- One sheet of the stator core in an outer-rotor drone motor. The stack is 18 mm high; 135,000 sheets a year.
- All radii from the motor's axis.
- Inside: an aluminium seat 59.88 mm across, with a round keyway of 3.2 mm radius centred at 32.4 mm. The key must clock the stack.
- Outside: 42 magnets turn with their faces at radius 41.95 mm. The field changes at up to 1,680 Hz.
- Winding: 36 coils, one a tooth, laid by hand through the slot mouths. The wire is 0.75 mm over its enamel, in two layers on each side of the tooth, its centres between radii 32.7 and 40.2 mm.
- Epoxy 0.1 mm thick lines the slots; 0.05 mm covers the tips.
- Peak torque on the whole stack is 5.7 N m.

At 1,680 Hz eddy currents decide the thickness. Their loss goes with its square, so I stamp the sheets from 0.2 mm electrical steel, grade NO20; 0.35 mm would triple it. A thin phosphate coat insulates sheet from sheet.

The outside is 83 mm across, which leaves 0.45 mm to the magnets, or 0.4 mm over the epoxy. The 36 teeth are 2.5 mm wide and spread into shoes from radius 40.7 mm, just beyond the coils. The slot mouth is 1.7 mm, and 1.5 mm once coated, so the 0.75 mm wire passes easily.

The yoke is 2.1 mm deep. It carries half a tooth's flux, which 1.25 mm would match, so it is not the bottleneck. The bore is 60 mm for a bonded fit. A round tab of 3.1 mm radius reaches 0.7 mm into it and has 0.1 mm of play in the keyway.

The model, in build123d:

```python
"""Lamination."""

import math
from build123d import *

SHEET = 0.2
TEETH = 36
STATOR_D, STATOR_BORE, YOKE_D = 83, 60, 64.2  # bore and yoke
TOOTH_W, SHOE_X, SLOT_MOUTH, SLOT_CORNER = 2.5, 40.7, 1.7, 0.3
KEY_R, KEY_DEPTH, KEY_PLAY = 3.2, 0.8, 0.1  # round tab in the bore
KEY_X = STATOR_BORE / 2 - KEY_DEPTH + KEY_R


def slot_corners(coat=0):
    """One winding slot between the teeth at 0 and at one pitch, and out through the rim, less its coat: (point, corner radius)."""
    half, flank, shoe, mouth = 180 / TEETH, TOOTH_W / 2 + coat, SHOE_X - coat, SLOT_MOUTH / 2 - coat
    root = Vector(math.sqrt((YOKE_D / 2 + coat) ** 2 - flank**2), flank).rotate(Axis.Z, -half)
    neck = Vector(shoe, flank).rotate(Axis.Z, -half)
    lip = Vector(shoe / math.cos(math.radians(half)) + mouth * math.tan(math.radians(half)), -mouth)
    side = [(root, SLOT_CORNER - coat), (neck, SLOT_CORNER - coat), (lip, 0), (Vector(STATOR_D / 2 + 0.4, -mouth), 0)]
    return [(p.rotate(Axis.Z, half), r) for p, r in side + [(Vector(p.X, -p.Y), r) for p, r in reversed(side)]]


def slot_outline(coat=0):
    corners = slot_corners(coat)
    with BuildSketch() as slot:
        Polygon(*[p for p, _ in corners], align=None)
        fillet([v for v in slot.vertices() if any(r and (Vector(v) - p).length < 1e-6 for p, r in corners)], SLOT_CORNER - coat)
    return slot.sketch


slot = slot_outline()
with BuildPart() as lamination:
    with BuildSketch():
        Circle(STATOR_D / 2)
        Circle(STATOR_BORE / 2, mode=Mode.SUBTRACT)
        with Locations((KEY_X, 0)):
            Circle(KEY_R - KEY_PLAY)
        with PolarLocations(0, TEETH):
            add(slot, mode=Mode.SUBTRACT)
    extrude(amount=SHEET)

result = lamination.part
```
